Design the underside of a carrying handle, where the fingers of one hand pull up with as much as 350 N. The handle above is a hollow plastic shell with three bosses, 8.8 mm across, in a row at 0 and ±58 mm; their ends lie in one plane, the datum, and are cored for 4.2 mm thread-forming screws from below, with heads 8 mm across. The hollow leaves 10 mm of height above that plane. Along one long side it is open, and the shell's edge there is 11 mm above the plane. It lives outdoors in sun and rain, and 50,000 are needed a year.

Sun and bare hands point to ASA, injection moulded as a trough that opens upward into the handle. It is 160 mm long, so a whole hand fits, and 34 mm wide. The lower edges are rounded to 6 mm where the fingers bend round them.

The pull presses the grip against the shell's bosses, so the screws only keep it from dropping. If the middle boss took everything, 350 N on the 44 mm² ring round the screw hole would be 8 MPa, which ASA bears. Each seat stands 10 mm above the grip's underside, and a 9 mm well sinks the screw head out of the fingers' way. The rim rises 8 mm past the seats and hides in the hollow, except along the open side, where it ends 3 mm below the shell's edge. Walls are about 2.4 mm thick, with about 3° of draft on the sides.

Rain drips into the trough from the shell's edge. Without a drain it could stand 7.6 mm deep, up to the seats, so the floor has two 6 mm holes, midway between the bosses at ±29 mm.

The part in CadQuery (millimetres):

```python
"""Grip. z points up; the datum, where the shell's bosses end, is at z = 232, and their row runs along y at x = 545."""

import math
import cadquery as cq

THIN = 2.4  # small mouldings
DRAFT = math.tan(math.radians(1))
CLEAR = {2.9: 3.2, 3.5: 3.9, 4: 4.5, 4.2: 4.6, 4.8: 5.2}
GRIP_X, GRIP_HALF, GRIP_Z, GRIP_SEAT = (528, 562), 80, (222, 240), 232
GRIP_SCREWS = [(545, -58), (545, 0), (545, 58)]
GRIP_DRAINS, GRIP_DRAIN_D = [(545, -29), (545, 29)], 6


def drafted(root, tip, inset=0):
    """The grip's rounded outline, drawn in by inset, which narrows by its draft from height root down to height tip."""
    outline = (
        cq.Sketch()
        .rect(GRIP_X[1] - GRIP_X[0] - 2 * inset, 2 * (GRIP_HALF - inset))
        .vertices()
        .fillet(12 - inset)
    )
    return (
        cq.Workplane("XY", origin=(sum(GRIP_X) / 2, 0, root))
        .placeSketch(outline)
        .extrude(tip - root, taper=math.degrees(math.atan(3 * DRAFT)))
    )


def pegs(places, d, tip, root, taper=0):
    """Round bosses or holes, d across at height tip, widening by taper (degrees) toward height root."""
    radius = d / 2 + math.tan(math.radians(taper)) * (tip - root)
    return (
        cq.Workplane("XY", origin=(0, 0, root))
        .pushPoints(places)
        .circle(radius)
        .extrude(tip - root, taper=taper)
    )


low, high = GRIP_Z
room = drafted(high, low + THIN, THIN).faces("<Z").edges().fillet(6 - THIN)
wells = pegs(GRIP_SCREWS, 9, GRIP_SEAT - THIN, low, 1).faces(">Z").edges().fillet(0.5)

# the feet of the bosses, on the floor of the room
feet = cq.selectors.BoxSelector(
    (537, -66, low + THIN - 0.1), (553, 66, low + THIN + 0.1), boundingbox=True
)

result = (
    drafted(high, low)
    .faces("<Z")
    .edges()
    .fillet(6)
    .cut(room)
    .union(pegs(GRIP_SCREWS, 13.4, GRIP_SEAT, low + 1, 1))
    .edges(feet)
    .fillet(THIN / 4)
    .cut(wells)
    .cut(pegs(GRIP_SCREWS, CLEAR[4.2], high, low))
    .cut(pegs(GRIP_DRAINS, GRIP_DRAIN_D, high, low))  # let out the rain that drips in from the shell's edge
)
```
